The blade is for a three-bladed rotor that makes 1,390 rpm in 13.5 m/s of wind and 1,800 rpm at most. Radii count from the rotor's axis, heights from the hub's seat, upwind positive.

The seat's floor is 27.5 mm wide, between lips 6 mm high that lean out by 4°, and centred 12 mm ahead of the blade's axis. Two M6 screws hold the root, 28.5 and 46.5 mm out along the blade, through steel bushes bonded into it: 9.96 mm thick, with a flange 14 mm across and 1.6 mm thick. Each bush stands 2 mm deep in the hub; its flange's underside is at height 8.

A nose cone of 66 mm radius surrounds the root. Tips must stay within 600 mm. Expect a pull of 1.8 kN at top speed and a gust of 83 N at radius 380. Rain, salt and sun. With three to a rotor, we need 6,000 a year.

With the tip at radius 578, its speed at 1,390 rpm is 84 m/s, 6.2 times the wind's. The air then meets the blade at about 6° at the tip and 26° at radius 116. Twists of 1.5° and 19.5° leave it 4.5 to 6.5° of attack. The chord falls from 85 to 30 mm between them.

At 6,000 a year hand lay-up takes too long. Plies of SMC are cut to the outline and cured round a foam core in a heated mould, then drilled and lacquered. The skin is 1.25 mm over most of the core and thicker near the root. Beyond radius 380 the blade is solid.

The root is a tang 28 mm wide and 14 mm high, its sides drafted 4° to match the lips. It runs on inside the blade as a spar to about radius 135. Recesses 6 mm deep bring the bush flanges down to height 8. The pull bears on the two 10.1 mm holes with only 1,800 / (2 × 10 × 8) = 11 MPa.

The model, in CadQuery:

```python
"""Blade."""

import math
import cadquery as cq

RIB_DRAFT = 3
SEAT_DRAFT = 4
ROTOR_D, ROOT_R = 1156, 68.5
TANG_W, TANG_T, TANG_OFFSET, TANG_END, TANG_SINK, TANG_SEAT, TANG_HOLE = 28, 14, 12, 60, 6, 14.4, 10.1
TANG = (TANG_OFFSET, TANG_T / 2, TANG_W, TANG_T, 0, 1.5, 4)
CUFF, CUFF_END = (8, 6, 40, 16.5, 27, 4.5, 5), 70
SPAR_X, SPAR_W, SPAR_END, SPAR_TIP = 8, 36, 140, 1.5
BLADE_HOLES = [(TANG_OFFSET, 28.5), (TANG_OFFSET, 46.5)]
BLADE = [
    (50, 43, 30, 100, 32, 15.5), (116, 40.5, 23, 85, 19.5, 11.5), (182, 37, 17.5, 73.5, 12, 9), (248, 33.5, 13.5, 64.5, 7.5, 7.6),
    (314, 30, 10.5, 57, 5, 6.6), (380, 27, 8, 50, 3.5, 5.4), (446, 23.5, 5.5, 43, 2.5, 3.9), (512, 20, 3, 36.5, 2, 2.8),
    (ROTOR_D / 2, 17, 0.5, 30, 1.5, 2),
]
TIP_ROUND, FLARE, FLARE_END = 14, 13, 150
CAMBER, TRAILING_EDGE, BLADE_SKIN, ROOT_PLIES, ROOT_WALL = 0.03, 1.2, 1.25, 1.2, 4
CORE_CHORDS = [(0.025, 0.9), (0.035, 0.83), (0.05, 0.76), (0.07, 0.7), (0.1, 0.63), (0.16, 0.53)]
PEG_D, PEG_CHORDS = 4, (0.1, 0.72)
DIE_DRAFT = 2


def outline(corners):
    """A polygon; a third number rounds that corner."""
    points = [tuple(corner[:2]) for corner in corners]
    sketch = cq.Sketch().polygon([*points, points[0]])
    for u, v, *radius in corners:
        if radius and radius[0]:
            sketch = sketch.vertices(cq.selectors.NearestToPointSelector((u, v, 0))).fillet(radius[0]).reset()
    return sketch


def both_sides(flank):
    return flank + [(-across, *rest) for across, *rest in reversed(flank)]


def half_section(corners, zero=0):
    """Radius and height of what is revolved about Z; zero is the height of the piece's origin."""
    return outline([(r, z - zero, *rest) for r, z, *rest in corners])


def lean(length, angle):
    return length * math.tan(math.radians(angle))


def stations(rows):
    """Three even steps from each row to the next, on a cubic through the four nearest rows."""
    for place in (step / 3 for step in range(3 * len(rows) - 2)):
        near = sorted(range(len(rows)), key=lambda k: abs(k - place))[:4]
        weights = {k: math.prod((place - other) / (k - other) for other in near if other != k) for k in near}
        yield [sum(weight * column[k] for k, weight in weights.items()) for column in zip(*rows)]


def chord_plane(radius, lead, rise, _chord, twist, _thickness):
    """Its origin is the leading edge, and the chord runs along -X."""
    angle = math.radians(twist)
    return cq.Plane(origin=(lead, radius, rise), xDir=(math.cos(angle), 0, math.sin(angle)), normal=(0, -1, 0))


def camber_point(chord, part):
    return -part * chord, -4 * CAMBER * chord * part * (1 - part)


def aerofoil(row, core=None):
    """A cambered four-digit section with its hollow side to the wind; with core, that part of the chord inside the skin."""
    radius, _, _, chord, _, thickness = row
    # section and skin both thicken toward the root
    flare = max(0, (FLARE_END - radius) / (FLARE_END - BLADE[0][0])) ** 3
    thickness, skin = thickness + flare * FLARE, BLADE_SKIN + flare * ROOT_PLIES if core else 0
    start, end = core or (0, 1)
    steps = [start + (end - start) * (k / 10) ** 2 for k in range(11)]
    halves = [5 * thickness * (0.2969 * u**0.5 - 0.126 * u - 0.3516 * u**2 + 0.2843 * u**3 - 0.1036 * u**4) + u * TRAILING_EDGE / 2
              for u in steps]
    middle = [camber_point(chord, u) for u in steps]
    front, back = ([(x, y + side * (half - skin)) for (x, y), half in zip(middle, halves)] for side in (1, -1))
    section = cq.Workplane(chord_plane(*row))
    if core:
        parameters = [(u - start) / (end - start) for u in steps]
        section = (
            section.spline(front, parameters=parameters)
            .lineTo(*back[-1])
            .spline(back[::-1], parameters=[1 - p for p in reversed(parameters)])
        )
    else:
        section = section.spline(front[::-1] + back[1:], parameters=list(range(21)))
    return section.close().val()


def root_clearance(radius=ROOT_R):
    """The root's leading side hugs the nose cone, its trailing side runs straight, and both have draft from the tang's parting."""
    return (
        cq.Workplane("XY", origin=(-ROOT_R / 2, 0, TANG_T / 2))
        .slot2D(ROOT_R + 2 * radius, 2 * radius)
        .extrude(60, both=True, taper=-DIE_DRAFT)
    )


def make_blade_core():
    """It is forked round the spar, in which the tang runs on between the skins and tapers out.
    The plies centre it from end to end; two pegs, whose ends are sealed with resin, place it in the mould."""
    root = list(stations(BLADE))[1]
    left, right = (SPAR_X + side * SPAR_W / 2 for side in (-1, 1))
    spar = outline([(left, TANG_END), (right, TANG_END), (right, ROOT_R), (SPAR_X, SPAR_END, SPAR_TIP), (left, ROOT_R)])
    pegs = (
        cq.Workplane(chord_plane(*root))
        .pushPoints([camber_point(root[3], u) for u in PEG_CHORDS])
        .circle(PEG_D / 2)
        .extrude(4 * ROOT_WALL, both=True)
        .cut(root_clearance())
    )
    core = cq.Solid.makeLoft([aerofoil(row, core) for row, core in zip(stations(BLADE), stations(CORE_CHORDS))])
    return (
        cq.Workplane(obj=core)
        .cut(root_clearance(ROOT_R + ROOT_WALL))
        .cut(cq.Workplane("XY").placeSketch(spar).extrude(SPAR_W, both=True))
        .union(pegs)
    )


def tang_flank(_middle, _rise, width, height, _slope, back_edge, front_edge):
    """One side of the tang, with draft both ways from its middle."""
    edge = width / 2 - lean(height / 2, SEAT_DRAFT)
    return [(edge, -height / 2, back_edge), (width / 2, 0), (edge, height / 2, front_edge)]


def cuff_rows():
    """The cuff leaves the tang without a kink, and flares into the root like a fillet."""
    return [(TANG_END + part * (CUFF_END - TANG_END), *(start + part**2 * (end - start) for start, end in zip(TANG, CUFF)))
            for part in (step / 4 for step in range(5))]


def tang_section(radius, *row):
    middle, rise, _, _, slope, *_ = row
    corners = [(middle + x, rise + z + lean(x, slope), *edge) for x, z, *edge in both_sides(tang_flank(*row))]
    return outline(corners).moved(cq.Location((0, 0, -radius)))


def blade_outside():
    tip, tip_lead = BLADE[-1][:2]
    heel = half_section([(0, -TANG_T / 2), *tang_flank(*TANG), (0, TANG_T / 2)], -TANG_T / 2)
    corner = outline([(tip_lead + 2, tip - 25), (tip_lead - 1, tip - 1, TIP_ROUND), (tip_lead - 25, tip + 1), (tip_lead + 9, tip + 9)])
    blade = cq.Workplane(obj=cq.Solid.makeLoft([aerofoil(row) for row in stations(BLADE)])).cut(root_clearance())
    # the tip's leading corner is round
    blade = blade.cut(cq.Workplane("XY").placeSketch(corner).extrude(10, both=True))
    # the tang lies in the hub's seat and twists into the flared root
    cuff = cq.Workplane("XZ").placeSketch(*[tang_section(*row) for row in cuff_rows()]).loft()
    tang = cq.Workplane("XZ").placeSketch(tang_section(TANG_END, *TANG)).extrude(TANG_END - BLADE_HOLES[0][1])
    tang_heel = cq.Workplane("XZ", origin=(*BLADE_HOLES[0], 0)).placeSketch(heel).revolve(180, (0, 0, 0), (0, -1, 0))
    seats = (
        cq.Workplane("XY", origin=(0, 0, TANG_T - TANG_SINK))
        .pushPoints(BLADE_HOLES)
        .circle(TANG_SEAT / 2)
        .extrude(TANG_SINK, taper=-RIB_DRAFT)
    )
    return blade.union(cuff).union(tang).union(tang_heel).cut(seats)


holes = (
    cq.Workplane("XY", origin=(0, 0, -1))
    .pushPoints(BLADE_HOLES)
    .circle(TANG_HOLE / 2)
    .extrude(TANG_T + 1)
)

result = blade_outside().cut(holes).cut(make_blade_core())
```
